- Carries torque from a motor's drive hub to the oval plug of a strain wave gear, while the plug shifts up to 0.2 mm sideways.
- Datum: shaft axis and the plug's front face, z = 0.
- Hub: 18 mm sleeve through the middle; flange 30.5 mm across, its rear face at z = 3. Two slots along X, 5 mm wide, run through its 3 mm thickness from 10 mm radius out to the rim.
- Plug: one pocket along Y, 5 mm wide, 27.6 mm long, 2.8 mm deep, crossed by an 18.4 mm bore. The plug can move back 0.35 mm.
- Slots and pocket: corners of 1.6 mm radius, flanks held to 0.012 mm, edges sharp.
- A bearing cage of 34 mm inside diameter surrounds the coupling.
- Torque: 0.7 N m in service, 2.5 N m if the limiter is set wrongly, both ways, at 4000 rpm in gear grease.
- Free turn between hub and plug: 0.33° at most.
- 20,000 a year.

Free turn settles this part. Lugs 4.98 mm wide leave 0.02 mm in each 5 mm slot: 0.02/14.8 + 0.02/12 rad = 0.17°. Pressing alone won't hold that, so the insert is pressed from steel powder with stock on the lugs' flanks, hardened, and ground there. The slots vary too, so a gauge then picks for each hub and plug an insert with 0.01 to 0.03 mm of play; the loosest gives 0.26°.

The disc is 30 mm across and 3 mm thick, which fills the gap between hub and plug. Its 18.8 mm bore clears the sleeve by 0.4 mm all round. Two lugs in front point along X and two behind along Y, each 2.5 mm high from the disc's face, so none touches the bottom of the plug's pocket. They end at least 0.5 mm short of the slots' ends, more than the 0.2 mm of shift.

At 2.5 N m a rear lug carries about 2.5/(2 x 0.0105) = 119 N. With the plug right back that is on 2.15 x 2.9 mm of flank, or 19 MPa.

The grinding wheel leaves a radius of about 0.2 mm at the foot of each flank; on a flat disc the sharp edges of the slots and pocket would ride on it and stand about 0.14 mm off. So each pair of lugs stands in a channel 9 mm wide and 0.3 mm deep, pressed across the disc from rim to rim. The wheel's rim is dressed to 1.5 mm wide and runs in the channel, 0.25 mm below the disc's face, so the radius stays below the face too. The flanks are then straight right down to the face, and the disc is still 2.7 mm thick under the lugs.

The part in FreeCAD (millimetres):

```python
"""Oldham insert."""

import math

import FreeCAD as App
import Part
from FreeCAD import Vector

SLEEVE_D = 18
SLOT_W = 5
SLOT_FROM = 10
INSERT_D, INSERT_T, LUG_H, LUG_R, FLOAT = 30, 3, 2.5, 1.3, 0.2  # Oldham coupling
LUG_PLAY = 0.02
LUG_RELIEF_W, LUG_RELIEF = 2, 0.3  # a channel round the lugs takes the grinding wheel's corner
POCKET_TO = 13.8
Z = Vector(0, 0, 1)


def lug_outline(arc_r, end, wide):
    """A lug along +x, from an arc about the axis to a straight end with rounded corners."""
    h = wide / 2
    r = math.copysign(LUG_R, end - arc_r)
    x_arc = math.sqrt(arc_r**2 - h**2)
    x_mid = end - r + r * math.sqrt(0.5)
    y_flat = h - LUG_R
    y_mid = y_flat + LUG_R * math.sqrt(0.5)
    edges = [
        Part.Arc(Vector(x_arc, -h, 0), Vector(arc_r, 0, 0), Vector(x_arc, h, 0)),
        Part.LineSegment(Vector(x_arc, h, 0), Vector(end - r, h, 0)),
        Part.Arc(Vector(end - r, h, 0), Vector(x_mid, y_mid, 0), Vector(end, y_flat, 0)),
        Part.LineSegment(Vector(end, y_flat, 0), Vector(end, -y_flat, 0)),
        Part.Arc(Vector(end, -y_flat, 0), Vector(x_mid, -y_mid, 0), Vector(end - r, -h, 0)),
        Part.LineSegment(Vector(end - r, -h, 0), Vector(x_arc, -h, 0)),
    ]
    return Part.Face(Part.Wire([e.toShape() for e in edges]))


def lug_outlines(stock=0):
    """The lugs that go into the hub's slots, and those that go into the plug's pockets. stock: left on each flank for grinding."""
    wide = SLOT_W - LUG_PLAY + 2 * stock
    front = lug_outline(INSERT_D / 2, SLOT_FROM + 3 * FLOAT, wide)
    rear = lug_outline(SLEEVE_D / 2 + 2 * FLOAT, POCKET_TO - 2.5 * FLOAT, wide)
    return (
        [front.rotated(Vector(), Z, a) for a in (0, 180)],
        [rear.rotated(Vector(), Z, a) for a in (90, 270)],
    )


front, rear = lug_outlines()
oldham = Part.makeCylinder(INSERT_D / 2, INSERT_T)
oldham = oldham.cut(Part.makeCylinder(SLEEVE_D / 2 + 2 * FLOAT, INSERT_T + 2, Vector(0, 0, -1)))
channel = SLOT_W + 2 * LUG_RELIEF_W
oldham = oldham.cut(
    Part.makeBox(2 * INSERT_D, channel, LUG_RELIEF, Vector(-INSERT_D, -channel / 2, INSERT_T - LUG_RELIEF))
)
oldham = oldham.cut(Part.makeBox(channel, 2 * INSERT_D, LUG_RELIEF, Vector(-channel / 2, -INSERT_D, 0)))
lug = Vector(0, 0, LUG_H + LUG_RELIEF)
lugs = [f.translated(Vector(0, 0, INSERT_T - LUG_RELIEF)).extrude(lug) for f in front]
lugs += [f.translated(Vector(0, 0, -LUG_H)).extrude(lug) for f in rear]

result = oldham.fuse(lugs)
Part.show(result)
```
